Dust from a drilled hole leaves a small foot that moves up and down, and enters a fixed duct above it. This piece joins the two and slides with the foot.

Heights from the underside of the foot's lid, foot raised:
- Lid: 8 mm thick, with a 35.1 mm hole.
- Sliding plastic seal in the duct: 35.5 mm bore, from 18 to 23 mm up. It floats 3 mm sideways.
- Duct above the seal: 41 mm bore up to 115 mm, then narrowing.
- The foot drops by up to 72 mm, and the seal must stay engaged throughout.
- Air: 30 l/s with concrete dust, at 20 m/s or more so that none settles; vacuum up to 12 kPa.
- 150 pieces a year.

A straight tube does this job, so I look for a stock size. With 35 mm outside it bonds into the lid's hole with 0.1 mm of play and runs freely in the seal. A 1.5 mm wall leaves a 32 mm bore of 804 mm², where 30 l/s moves at 37 m/s, well above the speed at which dust settles.

Length follows from the travel. The seal's top is 23 mm up and the foot drops 72 mm, so 95 mm is the least. I saw it to 110 mm, which keeps 15 mm above the seal at the lowest point and stops 5 mm short of the duct's narrowing when raised.

Aluminium 6061 keeps the moving foot light. Anodising gives the surface that slides in the seal a harder skin against dust. Tumbling takes the burrs off the sawn ends.

The part in FreeCAD (millimetres):

```python
"""Riser."""

import FreeCAD as App
import Part
from FreeCAD import Vector

RISER_D = 35
RISER_WALL = 1.5
RISER_L = 110

d = RISER_D
inside = RISER_D - 2 * RISER_WALL
length = RISER_L

outer = Part.makeCylinder(d / 2, length)
bore = Part.makeCylinder(inside / 2, length)

result = outer.cut(bore)
Part.show(result)
```
